Users set the dose on a reagent pump by turning this part with finger and thumb, at up to 0.15 N·m, sometimes with wet gloves.

It sits on a scale ring, whose flange underside is the datum. The flange is 38.2 mm across and 1 mm thick. Four dogs at 90° stand on it up to 2.7 mm, between radii 17.7 and 19.05 mm, each about 18 mm wide with one slanted flank; they take the torque. Higher up the scale ring has a neck of radius 15.25 mm, under a bead of radius 15.65 mm between 7.7 and 8.4 mm. Pockets on it reach out to radius 17.4 mm.

Two small coil springs stand in these pockets at radius 16.5 mm. Each needs a ceiling at 6.9 mm and pushes up with as much as 2.3 N. The knob's rim comes down to 9.8 mm. Make 8,000 a year.

This is a shallow cap that snaps over the scale ring, closes the spring pockets and gives the fingers a grip. PP suits it, since the snap has to stretch a little, and it moulds in a plain two-part tool.

The top is a web 1.5 mm thick with its underside at 6.9 mm, where the springs need their ceiling. Its inner edge, at radius 15.3 mm, passes the bead and hooks 0.35 mm under it. That has to hold the springs' 4.6 N and, at full torque, about 8 N of lift from the dogs' slanted flanks.

The skirt runs down to 1.2 mm, 0.2 mm clear of the flange, so the snap and not the flange sets the height. Four gaps in its lower edge fit over the dogs with 0.35 mm of play at the slanted side. At 0.15 N·m each dog carries about 2 N.

Outside, the ring is as wide as the flange and has 24 shallow flutes for wet gloves. It ends 1.4 mm under the knob.

The model, in CadQuery:

```python
"""Adjusting ring."""

import cadquery as cq

RING_Z = 304.6
RING_TOP = 313
RING_R = 19.1
BAND_R = 17.7
RING_FLANGE = 1
RING_WEB = 1.5
FLUTES = 24


def flute(body, count, radius, low, high, start=0):
    """Round grooves about Z, whose floor runs from low to high, both (r, z)."""
    way = cq.Vector(high[0] - low[0], 0, high[1] - low[1])
    centre = cq.Vector(low[0], 0, low[1]) + cq.Vector(way.z, 0, -way.x).normalized() * radius
    groove = cq.Workplane(cq.Plane(centre, xDir=(0, 1, 0), normal=way)).circle(radius).extrude(way.Length)
    for i in range(count):
        body = body.cut(groove.rotate((0, 0, 0), (0, 0, 1), start + i * 360 / count))
    return body


def dogs(body, play):
    """Cuts the gaps for the scale ring's four dogs, each with one slanted flank; the play is at that flank and above."""
    dog = (
        cq.Workplane("YZ")
        .polyline([(-8.2, 0), (9.8 + play, 0), (9.8 + play, RING_FLANGE), (8.2 + play, 2.7 + play), (-8.2, 2.7 + play)])
        .close()
        .extrude(RING_R + 1)
    )
    for i in range(4):
        body = body.cut(dog.rotate((0, 0, 0), (0, 0, 1), -20 + 90 * i))
    return body


top, low = RING_TOP - RING_Z, RING_FLANGE + 0.2
adjusting_ring = (
    cq.Workplane("XZ")
    .polyline([(BAND_R + 0.05, low), (RING_R, low), (RING_R - 0.1, top), (15.75, top), (15.75, top - 0.7), (15.3, top - 0.7),
               (15.3, top - RING_WEB), (BAND_R - 0.05, top - RING_WEB)])
    .close()
    .revolve(360, (0, 0, 0), (0, 1, 0))
    .faces(">Z")
    .edges(cq.selectors.RadiusNthSelector(-1))
    .fillet(0.5)
)
adjusting_ring = flute(adjusting_ring, FLUTES, 10, (RING_R - 0.3, -1), (RING_R - 0.45, 10), start=180 / FLUTES)
adjusting_ring = dogs(adjusting_ring, 0.35)

result = adjusting_ring
```
